The wing of a small survey drone is closed from two plastic shells, each 0.75 mm thick, whose rims meet at the leading edge. This part joins and aligns the rims along the outer port wing.

Datum: x from the centre line, y aft from the aircraft's nose, z from the plane of the rims.
- Leading edge: straight, from x 460, y 369 to x 749, y 503.5.
- Outer skin 3 mm behind the edge: z +6.5 and -3.7 inboard, +4.9 and -3.2 outboard, tapering evenly.
- It goes into the lower shell first; the upper shell then comes down over it. Glue lines are 0.1 mm.
- The next joining piece ends at x 460. Nothing may pass x 750.
- Ribs at x 560, 680 and 748 can be cut back to 8 mm behind the leading edge.
- Load: skin suction of about 0.01 N per mm of edge.
- Ten a year.

The load is slight; the task is to make two floppy rims meet in line. The part must therefore follow the inside of the nose closely, with a section that changes all along. Powder-printed PA12 gives that shape without a tool.

The strip's outer face is about 11 mm wide round the nose, so a little over 5 mm lies on each shell. Over its length of 319 mm that gives each rim some 1,700 mm² of glue. It is 1 mm thick at the nose, up to about 1.15 mm in the upper flank, and thins to about 0.75 mm in the lower flank at the outboard end. Bent round the nose it forms a channel, which stands stiff above the lower rim and guides the upper one.

Its outer face lies 0.85 mm inside the outer skin: the shell's 0.75 mm and the glue. The wing tapers evenly, so the strip does too. It starts at x 460.3, which leaves 0.3 mm to the next piece, and ends at x 749. Its back stays within about 6.5 mm of the leading edge, and the ribs can butt on it.

The model, in FreeCAD:

```python
"""Port outer lap."""

import math
import FreeCAD as App
import Part
from FreeCAD import Vector

UP, DOWN = 1, -1
BOND = 0.1  # glue line
PLAY = 0.3  # gap to the next strip
BODY_STEP = 40
BODY_ROWS = [
    (0, 554, 71, 41, 0.40, 0.46),
    (32, 554, 66, 39, 0.39, 0.46),
    (108, 554, 53, 31, 0.38, 0.43),
    (176, 554, 40, 23, 0.34, 0.38),
    (220, 554, 32, 18, 0.30, 0.33),
    (246, 557, 28, 16, 0.28, 0.31),
    (266, 564, 26, 15, 0.28, 0.31),
]
ROOT_X, SEAM_X = BODY_STEP * (len(BODY_ROWS) - 1), 750
SEAM_ROW = (504, 676, 13, 9, 0.28, 0.31)  # less camber than the root: aerodynamic washout
FOIL_CROWN = 0.26
FOIL_TAPER = 0.55
REFLEX = 0.07  # slope by which the mean line turns up at the tail; with it the wing trims at 18 m/s with its elevons in line
EDGE_HALF = 0.4  # half of the trailing edge's thickness
SKIN = 0.75
COVER_T = SKIN + BOND  # depth of the strip's outer face under the outer skin
LAP_W, LAP_T, LAP_THROAT, LAP_JOINTS = 12, 1, 0.88, (160, 460)  # the strip that laps and locates both rims inside the leading edge, in lengths that fit the powder bed
PLY = 1.5
TIP_RIB_X = SEAM_X - 1 - PLY / 2


def panel_row(x):
    return [a + (b - a) * (x - ROOT_X) / (SEAM_X - ROOT_X) for a, b in zip(BODY_ROWS[-1], SEAM_ROW)]


def foil(t, high, crown, end=EDGE_HALF):
    """Height of one side of a section at t, the root of the chord fraction: high at the crown, end at the tail."""
    shift = crown * (1 - FOIL_CROWN) / (FOIL_CROWN * (1 - crown))
    shape = lambda r: r * (1 - r * r) * (1 - FOIL_TAPER * r * r)
    return (high - end * crown ** 5) * shape(t / math.sqrt(t * t + shift * (1 - t * t))) / shape(math.sqrt(FOIL_CROWN)) + end * t ** 10


def reflex(t, chord):
    """How far the mean line dips ahead of the tail."""
    return REFLEX * chord * t ** 6 * (1 - t * t)


def spot(x, t, side):
    nose, tail, top, belly, top_crown, belly_crown = panel_row(x)
    high, crown = (top, top_crown) if side == UP else (belly, belly_crown)
    return Vector(x, nose + (tail - nose) * t * t, side * foil(t, high, crown) - reflex(t, tail - nose))


def outward(x, t, side):
    along = spot(x, t + 1e-4, side) - spot(x, t - 1e-4, side)
    across = spot(x + 0.01, t, side) - spot(x - 0.01, t, side)
    return across.cross(along).normalize() * side


def under(x, t, side, wall):
    """The point of the section at x that lies a wall's thickness under the skin."""
    n = outward(x, t, side)
    return spot(x, t, side) - Vector(0, n.y, n.z) * (wall / (n.y ** 2 + n.z ** 2))


def curve(points):
    spline = Part.BSplineCurve()
    spline.interpolate(Points=points, Parameters=[float(k) for k in range(len(points))])
    return spline.toShape()


def closed(outer, inner):
    """A wire through both rows of points, with straight lines across the gaps between their ends."""
    return Part.Wire([
        curve(outer),
        Part.LineSegment(outer[-1], inner[-1]).toShape(),
        curve(inner[::-1]),
        Part.LineSegment(inner[0], outer[0]).toShape(),
    ])


def lap_faces(x):
    """Points of the lap's outer and inner face, from below to above."""
    def flank(side):
        t = 0.1
        for _ in range(12):
            t *= math.sqrt(LAP_W / 2 / (spot(x, t, side) - spot(x, 0, side)).Length)
        return [under(x, t * k / 4, side, COVER_T) for k in range(5)]
    outer = flank(DOWN)[:0:-1] + flank(UP)
    return outer, [Vector(x, p.y - LAP_T / outward(x, 0, UP).y, p.z * LAP_THROAT) for p in outer]


stations = [LAP_JOINTS[1] + PLAY, (LAP_JOINTS[1] + TIP_RIB_X) / 2, TIP_RIB_X + PLY / 2]

strip = Part.makeLoft([closed(outer, inner) for outer, inner in map(lap_faces, stations)], True)

result = strip
Part.show(result)
```
